A pallet shuttle cart's control devices are wired on the bench and put into the cart as one unit, on this part. It rests on four rubber mounts with M6 threads at (±238, ±105), all x, y in mm from its middle.

M4 fixings for the devices' feet are needed at (132, -29) and (-12, -105) for the controller, (-50.5, -29) and (-109.5, -105) for the safety relay, (240, -29) and (156, -81) for the receiver, and (-143, -54) and (-207, -80) for the tilt sensor. A circuit board stands 12 mm off the underside plane on six M3 spacers at x -35, 60 and 155, y 43 and 113.

Devices weigh about 1.1 kg. Room is 520 by 270 mm, and a frame member passes 8 mm below the upper face. Dry, dusty air; 300 a year.

Everything here fixes to one plane, so the part is a flat plate with holes, laser-cut from 3 mm galvanised DX51D. The sheet arrives protected and needs no coating.

The outline is 510 × 240 mm, enough to reach 17 mm past the mounts at the ends and 7 mm past the outer row of board spacers. Corners are rounded to 8 mm. At 3 mm thick it stays 5 mm above the frame member, room for the rubber mounts to give.

The devices' holes are 4 mm, for studs pressed in from below. A fitter can then change a device from above without holding a nut underneath. The six spacer holes are 4.2 mm, also for pressing in. The four mount holes are 6.6 mm, so that M6 screws find all four mounts.

The model, in build123d:

```python
"""Control plate."""

from build123d import *

PLC, PLC_AT = (130, 90, 75), (60, 275)
RELAY, RELAY_AT = (45, 90, 95), (-80, 275)
RECEIVER, RECEIVER_AT = (70, 66, 30), (198, 287)
TILT, TILT_AT = (50, 40, 20), (-175, 275)
FOOT_EAR = 7  # from a case to the screws in its feet
PLATE = (510, 240, 3)
PLATE_Y = 342
MOUNT_AT = [(x, y) for x in (-238, 238) for y in (-105, 105)]
BOARD_AT = (60, 420)
STANDOFF_HOLE = 4.2
BOARD_HOLES = [(x, y) for x in (-95, 0, 95) for y in (-35, 35)]
CLEAR = {3: 3.4, 4: 4.5, 5: 5.5, 6: 6.6, 8: 9, 10: 11, 12: 12.5, 14: 15, 16: 17.5}
BOTH = (1, -1)


def feet(case, at=(0, 0)):
    """The two screws that hold a bought case by its feet."""
    return [(at[0] + s * (case[0] / 2 + FOOT_EAR), at[1] + s * (case[1] / 2 - FOOT_EAR)) for s in BOTH]


PLATE_STUDS = [p for case, at in ((PLC, PLC_AT), (RELAY, RELAY_AT), (RECEIVER, RECEIVER_AT), (TILT, TILT_AT)) for p in feet(case, (at[0], at[1] - PLATE_Y))]
PLATE_STANDOFFS = [(BOARD_AT[0] + x, BOARD_AT[1] - PLATE_Y + y) for x, y in BOARD_HOLES]

with BuildPart() as plate:
    with BuildSketch():
        RectangleRounded(*PLATE[:2], 8)
        for d, places in ((CLEAR[6], MOUNT_AT), (4, PLATE_STUDS), (STANDOFF_HOLE, PLATE_STANDOFFS)):
            with Locations(places):
                Circle(d / 2, mode=Mode.SUBTRACT)
    extrude(amount=-PLATE[2])

result = plate.part
```
